We need a holder for an ultrasonic sensor that looks out under the skirt of a lobby robot. There are four on each robot, so 200 a year.

Take the datum on the underside of the chassis plate, 100 mm above the floor. Two M3 threads in the plate lie 15 mm behind the datum, 8 mm to each side. The sensor's seat is centred 70.9 mm below the datum and 13.5 mm ahead of it, and the sensor must look 10 degrees upward. It weighs 10 g. Its rubber collar is 16 mm across and reaches 14 mm back, with a flange 20 mm across and 2 mm thick in front.

Stay within 34 mm of width, because castors swing close by, and 12 mm off the floor. It sees dust and wet mops.

The sensor weighs next to nothing, so what matters is its angle. One bend can set that. I laser-cut a strip of 2.28 mm 5052-H32, which folds at an inner radius of one thickness, and bend it through 80 degrees. The foot then lies flat on the chassis plate and the leg's face looks 10 degrees up.

The foot is 22 mm long with two 3.4 mm holes for the M3 screws. The leg has a 15.5 mm hole, half a millimetre under the rubber collar's size, so the sensor pushes in from the front and grips without a clamp or nut. Its flange stops it.

At 28 mm wide there are 6 mm of metal on each side of the hole. The leg runs 12 mm past the sensor's centre, which closes the hole below and still leaves about 17 mm to the floor. Black powder coat stands up to the mopping.

CAD program (build123d, mm):

```python
"""Sonar bracket."""

import math
from build123d import *

PLATE = 4.76
SHEET = 2.28
THIN = 1.52
CLEAR = {3: 3.4, 4: 4.5, 5: 5.5}  # clearance holes, ISO 273 medium
SLOT_FLOOR = 153.0
SLOT_ROOF = 196.0
SLOT_MIDDLE = (SLOT_FLOOR + SLOT_ROOF) / 2
VENT_Z = 646.0
CASTOR_H = 100.0
DECK, DECK_R = CASTOR_H + PLATE, 240.0
GUIDE_R = 249.0
GUIDE_W = 30.0
GUIDE_DROP = 62.0
BATTERY = (165, 140, 72)
TRAY_H = 22.0
STRAP_W = 50.0
PAD_PRESSED = 4.0
LIDAR_W = 56.0
LIDAR_PLANE = 31.0
RISER_H, RISER_HALF, RISER_FOOT = SLOT_MIDDLE - LIDAR_PLANE - DECK, 31.0, 53.0
SONAR, FLOOR_SENSOR = (22.0, 71.0, 10.0), (22.0, -16.0, -60.0)
SENSOR_SEAT = 15.5
SENSOR_BRACKET_W = 28.0
SENSOR_RIM = 12.0
SENSOR_PITCH = 16.0
SENSOR_TOE = 7.0
PC_SHELF_L = 124.0
FAN_SHELF_Z = 600.0
FAN_SHELF_L = 88.0
SHELF_W = 124.0
SHELF_FLANGE = 35.0
FAN = 60.0
SIDES = (-1, 1)  # right, left


def facing_front(y, z, lean=0.0):
    return Plane((0, y, z), x_dir=(1, 0, 0), z_dir=(0, -math.cos(math.radians(lean)), math.sin(math.radians(lean))))


def hat(half, height, foot, t):
    return [(-foot, t / 2), (-half, t / 2), (-half, height - t / 2), (half, height - t / 2), (half, t / 2), (foot, t / 2)]


def down_leg(sensor, more=0.0):
    """The point of a sensor bracket's middle line that lies at the sensor, or more beyond it."""
    reach, lean = sensor[1] + math.copysign(more, sensor[1]), math.radians(sensor[2])
    return -reach * math.sin(lean), -SHEET / 2 - reach * math.cos(lean)


def sensor_seat(sensor):
    """The face of a bracket's leg that looks the way its sensor does."""
    return facing_front(*down_leg(sensor), sensor[2]).offset(SHEET / 2)


def sensor_screws(sensor):
    return [(side * SENSOR_PITCH / 2, sensor[0] - SENSOR_TOE) for side in SIDES]


TRAY_HALF = BATTERY[1] / 2 + 2 + THIN / 2
FOLDS = {
    "tray": (Plane.YZ, [(-TRAY_HALF, TRAY_H), (-TRAY_HALF, THIN / 2), (TRAY_HALF, THIN / 2), (TRAY_HALF, TRAY_H)], THIN, 210),
    "strap": (Plane.XZ, hat(BATTERY[0] / 2 + 0.7 + THIN / 2, BATTERY[2] + PAD_PRESSED + THIN, 105, THIN), THIN, STRAP_W),
    "riser": (Plane.XZ, hat(RISER_HALF, RISER_H, RISER_FOOT, SHEET), SHEET, LIDAR_W),
    **{name: (Plane.YZ, [(sensor[0], -SHEET / 2), (0, -SHEET / 2), down_leg(sensor, SENSOR_RIM)], SHEET, SENSOR_BRACKET_W) for name, sensor in (("sonar", SONAR), ("floor", FLOOR_SENSOR))},
    "guide": (Plane.XZ, [(DECK_R - 20, -SHEET / 2), (GUIDE_R - SHEET / 2, -SHEET / 2), (GUIDE_R - SHEET / 2, -GUIDE_DROP)], SHEET, GUIDE_W),
    "pc": (Plane.YZ, [(SHEET / 2, -SHELF_FLANGE), (SHEET / 2, -SHEET / 2), (PC_SHELF_L, -SHEET / 2)], SHEET, SHELF_W),
    "fan": (Plane.YZ, [(SHEET / 2, -SHELF_FLANGE), (SHEET / 2, -SHEET / 2), (FAN_SHELF_L - SHEET / 2, -SHEET / 2),
                       (FAN_SHELF_L - SHEET / 2, VENT_Z - FAN_SHELF_Z + FAN / 2 + 5)], SHEET, SHELF_W)}


def folded(name):
    plane, line, thickness, width = FOLDS[name]
    with BuildPart() as sheet:
        with BuildSketch(plane):
            with BuildLine():
                FilletPolyline(*line, radius=1.5 * thickness)
            trace(line_width=thickness)
        extrude(amount=width / 2, both=True)
    return sheet.part


name = "sonar"
sensor = SONAR

with BuildPart() as bracket:
    add(folded(name))
    with Locations(*sensor_screws(sensor)):
        Hole(CLEAR[3] / 2, 2 * SHEET)
    with Locations(sensor_seat(sensor)):
        Hole(SENSOR_SEAT / 2, 2 * SHEET)

result = bracket.part
```
